Design the housing for a robot's shoulder shaft. Datum: the shaft's axis, and the block's inner face.

The 12 mm shaft turns slowly in two sealed 6001 bearings (12 × 28 × 8). Its shoulder bears on the outer one, 26 mm outboard of the inner face. Below, a 3 mm steel deck lies 29 mm under the axis. Its four 5.5 mm holes are 48 mm apart across the shaft and 14 mm along it, centred 13 mm from the inner face. Above, the neck's bridge rests on the block, 45 mm over the axis, with two M4 screws 48 mm apart, 9 mm from the inner face. An encoder's read head sits on the inner face, 23 mm above the axis, on two M3 screws 18 mm apart.

A visitor's pull on the arm tilts the shaft with 26 N m in any direction and loads it with 50 N endways. The yearly need is 1,000.

Both bearings must share one axis, and four faces carry other parts. That suits a block milled from 6061-T6 aluminium, bored from both sides.

The seats lie at the two ends of the 26 mm depth, which sets the bearings' centres 18 mm apart. The tilt then loads each with 26 / 0.018 = 1,440 N, against a static rating of about 2,360 N. Closer seats would use up that margin.

Each seat is 8 mm deep and 27.98 mm across, for a light press. Between them the bore narrows to 24 mm, which leaves a 2 mm shoulder behind each outer ring.

The block is 68 mm wide, so the foot threads keep 10 mm of metal beside their centres. The foot screws on the lifting side see about 600 N each in the tilt, which M5 threads 11 mm deep take easily. The top has two M4 threads for the bridge.

CAD program (build123d, mm):

```python
"""Bearing block. Two 6001 seats, N7; Z runs outward along the shaft, Y up."""

from build123d import *

SHOULDER_Z = 1125
SHOULDER_DECK_Z = 1096
BLOCK_T = 26
BLOCK_HALF = 34
BLOCK_TOP = 45
BLOCK_FEET = (14, 48)
BLOCK_HEAD = (9, 48)
ARM_BEARING = (12, 28, 8)  # 6001
PRESS_IN = 0.02
SENSOR_AT = (9, 23)
SIDES = (1, -1)  # either side of the shaft's axis, along X

low = SHOULDER_DECK_Z - SHOULDER_Z
with BuildPart() as block:
    with BuildSketch(), Locations((0, (low + BLOCK_TOP) / 2)):
        Rectangle(2 * BLOCK_HALF, BLOCK_TOP - low)
    extrude(amount=BLOCK_T)
    Hole(24 / 2)
    with Locations(Pos(0, 0, BLOCK_T), Rot(180, 0, 0)):
        CounterSinkHole((ARM_BEARING[1] - PRESS_IN) / 2, ARM_BEARING[1] / 2 + 0.5, ARM_BEARING[2], 90)
    with Locations(*[(side * SENSOR_AT[0], SENSOR_AT[1]) for side in SIDES]):
        Hole(3 / 2, 8)
    with Locations(Location((0, low, BLOCK_T / 2), (90, 0, 0))), GridLocations(*BLOCK_FEET[::-1], 2, 2):
        Hole(5 / 2, 11)
    with Locations(Location((0, BLOCK_TOP, BLOCK_HEAD[0]), (-90, 0, 0))), GridLocations(BLOCK_HEAD[1], 0, 2, 1):
        Hole(4 / 2, 10)

result = block.part
```
